- Keeper for the latch cam of a steel cabin door, outdoors behind the door's seal.
- Depths are measured inward from the cabin's wall face, widths from the door jamb.
- It sits on the rear of a door stop, a flange that reaches 31.75 mm from the jamb, with its rear face 39.5 mm deep.
- The cam turns in a plane whose near face is 45.3 mm deep, as the latch rods run in front of it. When latched, its tip is 11.75 mm from the jamb, and it reaches 24 mm to one side of the lock's height and 12 mm to the other. Doors of both hands are used.
- The cam slides on with a 10 mm wide ramp and draws the door in. The seal pushes back with 50 N/m over 6.2 m; the latch side bears half, 155 N.
- In one doorway an inner mesh door, open at 88°, comes to rest against the keeper's free edge.
- Yearly need: 360.

The cam runs 5.8 mm behind the stop, so without a keeper the door could spring out by that much and ease its seal. The pad fills the space. It is 4.76 mm S235 plate, which leaves 1 mm between pad and cam for paint and for a stop that isn't quite straight.

It measures 40 × 24 mm. Set flush with the stop's free edge, the 24 mm width gives the cam's tip 20 mm of overlap. The 40 mm height lies evenly about the lock, so it backs 32 of the cam's 36 mm on a door of either hand.

The pressure is slight. The cam's ramp leaves more than 150 mm² in full contact, so it stays under 155 / 150 = 1.0 MPa, even if the cam took the whole load. Plain mild steel is enough, and it welds straight to the stop.

I laser cut the pads with 2 mm corners and tumble them, because the cam slides over an edge each time the door is latched.

The model, in FreeCAD:

```python
"""Weld pad. The origin is the middle of the face on the stop; X runs up the door, Y across it and Z inward."""

import FreeCAD as App
import Part
from FreeCAD import Vector

PLATE_5 = 4.76
PAD = (40, 24)

w, h = PAD
plate = Part.makeBox(w, h, PLATE_5, Vector(-w / 2, -h / 2, 0))
corners = [e for e in plate.Edges if e.BoundBox.ZLength > PLATE_5 / 2]

result = plate.makeFillet(2, corners)
Part.show(result)
```
